- Frame of a small air gripper for sprues. Positions run from the middle; depths run from the rear end.
- Bracket: M5 screws in both broad faces, ±15 mm, depth 4.5; rear groove 10 mm at the mouth, 6 at the floor, 2 deep.
- Two cylinder cups, 21.94 mm outside, axis at depth 18, rims at ±4.5, each with a rearward tongue 10.9 wide. Cross pins 3 × 24 at ±19.6, depth 13. A 19.8 mm piston runs between them.
- Two jaws 12.05 thick on 4 × 20 dowels at ±7, depth 39.7, behind M4.5 × 0.5 plugs 2.5 long. One jaw's tail, at most 10 thick, reaches the piston.
- Sleeves 4.6 mm, 14.27 long under a 6 × 0.8 flange, with M3 × 20 screws, at ±13.7, depth 38.
- Switch T-slots 5.4/6.5 wide, 4.4 deep, at depth 31.1.
- Loads: 540 N per pivot, 251 N per cup.
- Room 52 × 28 mm; 2,000 a year.

The switch slots and the rear groove can run the full width, so the body is a 45 mm length of extruded 6061-T6, 25 mm thick. The rest is machined.

The cups sit in 22 mm bores, which leave 1.5 mm of wall at each broad face. They stop on a 20.8 mm shoulder that still lets the piston through. An 11 mm keyway in that shoulder takes their tongues.

A slot for the jaws, 12.2 mm wide and 12 mm at its top, runs up into the bore, so the tail can reach the piston. It leaves two cheeks. Each dowel's hole is 0.02 mm under 4 mm along 4.2 mm of the back cheek and 0.02 mm over it along 2.8 mm of the front one, where 540 N on the pivot gives about 24 MPa. A 2.5 mm hole behind it takes a punch.

The sleeve seats are 14.3 mm apart, floor to floor, within 0.02 mm, because they set the jaws' side play. The nose tapers at 30°. The thinnest wall, 0.55 mm, lies between switch slot and screw counterbore.

The part in FreeCAD (millimetres):

```python
"""Body."""

from math import radians, tan

import FreeCAD as App
import Part
from FreeCAD import Vector

BODY_W, BODY_T, BODY_H = 45, 25, 44.5
CORNER_R, NOSE_CHAMFER, EDGE_BREAK = 0.3, 1, 0.3
TAPER_AT, TAPER_ANGLE = 33, 30
KEY_MOUTH, KEY_FLOOR, KEY_DEPTH = 10, 6, 2  # locating groove along the rear end
T_SLOT_AT, T_SLOT_DEPTH, T_SLOT_LIP = 31.1, 4.4, 1.2
T_SLOT_MOUTH, T_SLOT_W = 5.4, 6.5  # standard T-slot in each cheek, for a magnetic cylinder switch
BORE_AT, BORE_D = 18, 22
SHOULDER_X, SHOULDER_D = 4.5, 20.8  # the narrower middle of the bore, on which the caps stop
KEYWAY_L, KEYWAY_W, KEYWAY_RELIEF = 20, 11, 0.1  # through the top of that shoulder
SLOT_AT, SLOT_W, THROAT_W = 32, 12.2, 12
MOUNT_X, MOUNT_AT = 15, 4.5
MOUNT_THREAD_L, MOUNT_DRILL_L = 7.5, 9  # from both broad faces
RETAINER_X, RETAINER_AT = 19.6, 13
TIE_X, TIE_AT, TIE_SINK_D, TIE_HEAD_SUNK, SINK_BREAK = 13.7, 38, 6.2, 1.3, 0.2
SPACER_HOLE_D, SPACER_HOLE_BREAK, SPACER_SEAT_L = 4.7, 0.15, 0.8  # through the front cheek and into the back one
PIVOT_X, PIVOT_AT, PIVOT_D = 7, 39.7, 4
PIVOT_GRIP, PIVOT_SLIP = 0.02, 0.02  # reamed in line, tight in the back cheek and close in the front one
PUNCH_HOLE_D = 2.5  # vents the back seat and takes a punch to drive the pivot out
M3 = 3
M5, M5_PITCH = 5, 0.8
PLUG_D = 4.5
DRILL_POINT = 118
PIVOT_L = 20
PLUG_SUNK = 0.3
PLUG_L = 2.5
PLUG_THREAD_L = 3.6
FLANGE_T = 0.8
TIE_HEAD_H = 3
RETAINER_D = 3
PLUG_TIP_Y = PLUG_SUNK + PLUG_L - BODY_T / 2
PIVOT_SEAT_Y = PLUG_TIP_Y + PIVOT_L
TIE_HEAD_Y = TIE_HEAD_SUNK + TIE_HEAD_H - BODY_T / 2
FLANGE_Y, SPACER_SEAT_Y = TIE_HEAD_Y + FLANGE_T, SLOT_W / 2 + SPACER_SEAT_L
NOSE_X = BODY_W / 2 - (BODY_H - TAPER_AT) * tan(radians(TAPER_ANGLE))
SIDES = (-1, 1)


def pair(x, depth, y):
    """Two places at the given y, left and right of the middle."""
    return [Vector(-x, y, -depth), Vector(x, y, -depth)]


def prism(points, direction):
    """A polygon extruded along direction."""
    return Part.Face(Part.makePolygon(points + points[:1])).extrude(direction)


def long_bar(width, height, y, z):
    """A bar along x, longer than the body, with its low corner at y, z."""
    return Part.makeBox(2 * BODY_W, width, height, Vector(-BODY_W, y, z))


def long_edges(shape):
    """The edges that run along x."""
    return [e for e in shape.Edges if e.BoundBox.XLength > BODY_W]


def countersunk_hole(radius, sink_radius, depth, place, inward):
    """A hole with a 90 degree countersink at its mouth."""
    sink = Part.makeCone(sink_radius, radius, sink_radius - radius, place, inward)
    return Part.makeCylinder(radius, depth, place, inward).fuse(sink)


def body_section():
    """The outside of the extruded section, with the rear end on z = 0."""
    bar = long_bar(BODY_T, BODY_H, -BODY_T / 2, -BODY_H)
    bar = bar.makeChamfer(NOSE_CHAMFER, [e for e in long_edges(bar) if e.CenterOfMass.z < -BODY_H / 2])
    bar = bar.makeFillet(CORNER_R, [e for e in long_edges(bar) if e.CenterOfMass.z > -CORNER_R])
    groove = prism(
        [
            Vector(-BODY_W, -KEY_MOUTH / 2, 0),
            Vector(-BODY_W, -KEY_FLOOR / 2, -KEY_DEPTH),
            Vector(-BODY_W, KEY_FLOOR / 2, -KEY_DEPTH),
            Vector(-BODY_W, KEY_MOUTH / 2, 0),
        ],
        Vector(2 * BODY_W, 0, 0),
    )
    floor_y = BODY_T / 2 - T_SLOT_DEPTH
    t_slot = long_bar(T_SLOT_DEPTH - T_SLOT_LIP, T_SLOT_W, floor_y, -T_SLOT_AT - T_SLOT_W / 2)
    t_slot = t_slot.makeFillet(CORNER_R, long_edges(t_slot))
    t_slot = t_slot.fuse(long_bar(T_SLOT_DEPTH, T_SLOT_MOUTH, floor_y, -T_SLOT_AT - T_SLOT_MOUTH / 2)).removeSplitter()
    return bar.cut(groove).cut(t_slot).cut(t_slot.mirror(Vector(0, 0, 0), Vector(0, 1, 0)))


front_y = -BODY_T / 2
core_r = (M5 - M5_PITCH) / 2
body = prism(
    [
        Vector(BODY_W / 2, front_y, 0),
        Vector(-BODY_W / 2, front_y, 0),
        Vector(-BODY_W / 2, front_y, -TAPER_AT),
        *pair(NOSE_X, BODY_H, front_y),
        Vector(BODY_W / 2, front_y, -TAPER_AT),
    ],
    Vector(0, BODY_T, 0),
)
side_edges = [e for e in body.Edges if e.BoundBox.YLength < 0.01 and e.BoundBox.ZLength > 0.01]
body = body.makeChamfer(EDGE_BREAK, side_edges)
body = body.common(body_section()).removeSplitter()

# a seat for each cap, with a lead-in, and the keyway through the shoulder between them
for side in SIDES:
    place, inward = Vector(side * BODY_W / 2, 0, -BORE_AT), Vector(-side, 0, 0)
    body = body.cut(countersunk_hole(BORE_D / 2, BORE_D / 2 + EDGE_BREAK, BODY_W / 2 - SHOULDER_X, place, inward))
body = body.cut(Part.makeCylinder(SHOULDER_D / 2, BODY_W, Vector(-BODY_W / 2, 0, -BORE_AT), Vector(1, 0, 0)))
end_r = KEYWAY_W / 2
end_x = KEYWAY_L / 2 - end_r
right_low, right_high = Vector(end_x, -end_r, -BORE_AT), Vector(end_x, end_r, -BORE_AT)
left_low, left_high = Vector(-end_x, -end_r, -BORE_AT), Vector(-end_x, end_r, -BORE_AT)
keyway = Part.Wire(
    [
        Part.LineSegment(left_low, right_low).toShape(),
        Part.Arc(right_low, Vector(KEYWAY_L / 2, 0, -BORE_AT), right_high).toShape(),
        Part.LineSegment(right_high, left_high).toShape(),
        Part.Arc(left_high, Vector(-KEYWAY_L / 2, 0, -BORE_AT), left_low).toShape(),
    ]
)
body = body.cut(Part.Face(keyway).extrude(Vector(0, 0, BORE_D / 2 + KEYWAY_RELIEF)))

# jaw slot, open to the bore, with a lead-in at the nose
half_slot = [
    (SLOT_W / 2 + EDGE_BREAK, -BODY_H),
    (SLOT_W / 2, -BODY_H + EDGE_BREAK),
    (SLOT_W / 2, -SLOT_AT),
    (THROAT_W / 2, -SLOT_AT),
    (THROAT_W / 2, -BORE_AT),
]
slot_points = [Vector(-BODY_W, y, z) for y, z in half_slot] + [Vector(-BODY_W, -y, z) for y, z in reversed(half_slot)]
body = body.cut(prism(slot_points, Vector(2 * BODY_W, 0, 0)))

# M5 mounting threads and the holes for the caps' spring pins
for side in SIDES:
    face_y, inward = side * BODY_T / 2, Vector(0, -side, 0)
    for place in pair(MOUNT_X, MOUNT_AT, face_y):
        body = body.cut(Part.makeCylinder(M5 / 2, MOUNT_THREAD_L, place, inward))
        drill = Part.makeCylinder(core_r, MOUNT_DRILL_L, place, inward)
        point = Part.makeCone(core_r, 0, core_r / tan(radians(DRILL_POINT / 2)), place + inward * MOUNT_DRILL_L, inward)
        body = body.cut(drill.fuse(point))
    for place in pair(RETAINER_X, RETAINER_AT, face_y):
        body = body.cut(countersunk_hole(RETAINER_D / 2, RETAINER_D / 2 + EDGE_BREAK, BODY_T / 2, place, inward))

# pivot seats behind the plugs' threads, and spacer seats in front of the tie screws' threads
inward = Vector(0, 1, 0)
for place in pair(PIVOT_X, PIVOT_AT, front_y):
    body = body.cut(countersunk_hole(PLUG_D / 2, PLUG_D / 2 + SINK_BREAK, PLUG_THREAD_L, place, inward))
    body = body.cut(Part.makeCylinder((PIVOT_D + PIVOT_SLIP) / 2, BODY_T / 2, place, inward))
    body = body.cut(Part.makeCylinder((PIVOT_D - PIVOT_GRIP) / 2, BODY_T / 2 + PIVOT_SEAT_Y, place, inward))
    body = body.cut(Part.makeCylinder(PUNCH_HOLE_D / 2, BODY_T, place, inward))
for place in pair(TIE_X, TIE_AT, front_y):
    body = body.cut(countersunk_hole(TIE_SINK_D / 2, TIE_SINK_D / 2 + SINK_BREAK, BODY_T / 2 + FLANGE_Y, place, inward))
    body = body.cut(Part.makeCylinder(M3 / 2, BODY_T, place, inward))
for place in pair(TIE_X, TIE_AT, FLANGE_Y):
    body = body.cut(countersunk_hole(SPACER_HOLE_D / 2, SPACER_HOLE_D / 2 + SPACER_HOLE_BREAK, SPACER_SEAT_Y - FLANGE_Y, place, inward))

result = body.removeSplitter()
Part.show(result)
```
